Hot R134a gas leaves a hermetic compressor and must reach a fixed tee in the chiller's pipework. The compressor stands on rubber and rocks, while the tee stays still. Coordinates in mm: x from the cabinet's middle, y from its front, z from the floor.

- Compressor socket: opens upward at x = 143, y = 206; bottom at z = 293.
- Tee socket: opens upward at x = 224, y = 256; bottom at z = 405.8.
- Both are copper, 9.62 bore, 8 deep.
- Movement: take 1 mm at the compressor in any direction, at 48 Hz while running and more slowly at start and stop. The pipe must not crack from it.
- Pressure: up to 18 bar.
- Room: the compressor's shell reaches z = 358, the shelf above begins at z = 530, and the cabinet's frame is at x = 251.
- 300 a year, made up by fitters with hand tools.

The pipe has to give way when the compressor rocks. The sockets are only 148 mm apart. A direct link of that length, pushed 1 mm sideways, would see 3 × 117,000 × 9.52 × 1 / 148² = 153 MPa, far too much for soft copper that moves all day.

So I lead it round a loop of about 530 mm. It rises to z = 395, runs back over the compressor to y = 370, climbs to z = 485, comes forward again and drops into the tee. I estimate 35 MPa or less for each mm of rocking; that is to be tested. The lower run passes 32 mm above the shell, and the upper one 40 mm under the shelf.

The tube is soft copper of 9.52 x 0.7 mm, to suit the sockets, and is torch brazed. All four bends are square with a 20 mm radius, and there are at least 50 mm of straight between them, so a hand bender gets in. Pressure adds little: 1.8 × 9.52 / (2 × 0.7) = 12 MPa.

The part in CadQuery (millimetres):

```python
"""Discharge pipe."""

import math
import cadquery as cq

Y = cq.Vector(0, 1, 0)
BOTTOM = 60
BASE_SHEET = 2
FLOOR = BOTTOM + BASE_SHEET
COMPRESSOR_X = 143
COMPRESSOR_Y = 335
RAIL_HEIGHT = 16
RAIL_TOP = FLOOR + RAIL_HEIGHT
MOUNT_SEAT = 15
COMPRESSOR_AT = cq.Vector(COMPRESSOR_X, COMPRESSOR_Y, RAIL_TOP + MOUNT_SEAT)
DISCHARGE_STUB = cq.Vector(0, -129, 200)
COIL_X, COIL_FRONT, COIL_BOTTOM = (-215, 185), 10, 105
TUBE_PITCH = 25
TUBES_HIGH = 8
ROW_PITCH = TUBE_PITCH * math.sin(math.radians(60))
BLOCK_HEIGHT = TUBES_HIGH * TUBE_PITCH
BLOCK_Z = (COIL_BOTTOM, COIL_BOTTOM + BLOCK_HEIGHT)
HAIRPIN_X = (COIL_X[0] - 4, COIL_X[1] + 9)
BEND_LAP = 6
TUBE_38 = (9.52, 0.7, 20)
TEE_STOP = 7
LINK_LENGTH = 22
HEADER_X = 224
CHECK_SPAN = 98


def fin_hole(row, k):
    """Depth and height of a tube in the condenser, from which the tee's place follows; the middle one of its three rows lies half a pitch lower."""
    return (row + 0.5) * ROW_PITCH, (k + (0.25 if row == 1 else 0.75)) * TUBE_PITCH


def coil_mouth(block, row, k):
    y, z = fin_hole(row, k)
    return cq.Vector(HAIRPIN_X[1] - BEND_LAP, COIL_FRONT + y, BLOCK_Z[block] + z)


LAST = TUBES_HIGH - 1
COIL_IN = [coil_mouth(block, 2, LAST) for block in (0, 1)]
GAS_Z = (COIL_IN[0].z + COIL_IN[1].z) / 2
INLET_TEE = cq.Vector(HEADER_X, COIL_IN[0].y, GAS_Z)
SWITCH_TEE = INLET_TEE + Y * (2 * (TEE_STOP + LINK_LENGTH + CHECK_SPAN / 2))
BYPASS_TEE = SWITCH_TEE + Y * (LINK_LENGTH + 2 * TEE_STOP)


def run(start, *moves):
    """The corners of a pipe: each move names the coordinates that change."""
    points = [start]
    for move in moves:
        points.append(cq.Vector(*(move.get(name, value) for name, value in zip("xyz", points[-1].toTuple()))))
    return points


DISCHARGE_PIPE = run(
    COMPRESSOR_AT + DISCHARGE_STUB,
    dict(z=395),
    dict(x=165, y=370),
    dict(z=485),
    dict(x=HEADER_X, y=BYPASS_TEE.y),
    dict(z=GAS_Z + TEE_STOP),
)


def bent_tube(points, tube):
    """A tube that starts at the origin."""
    d, wall, radius = tube
    path = cq.Wire.makePolygon([p - points[0] for p in points]).fillet(radius)
    return cq.Workplane("XY").circle(d / 2).circle(d / 2 - wall).sweep(path)


result = bent_tube(DISCHARGE_PIPE, TUBE_38)
```
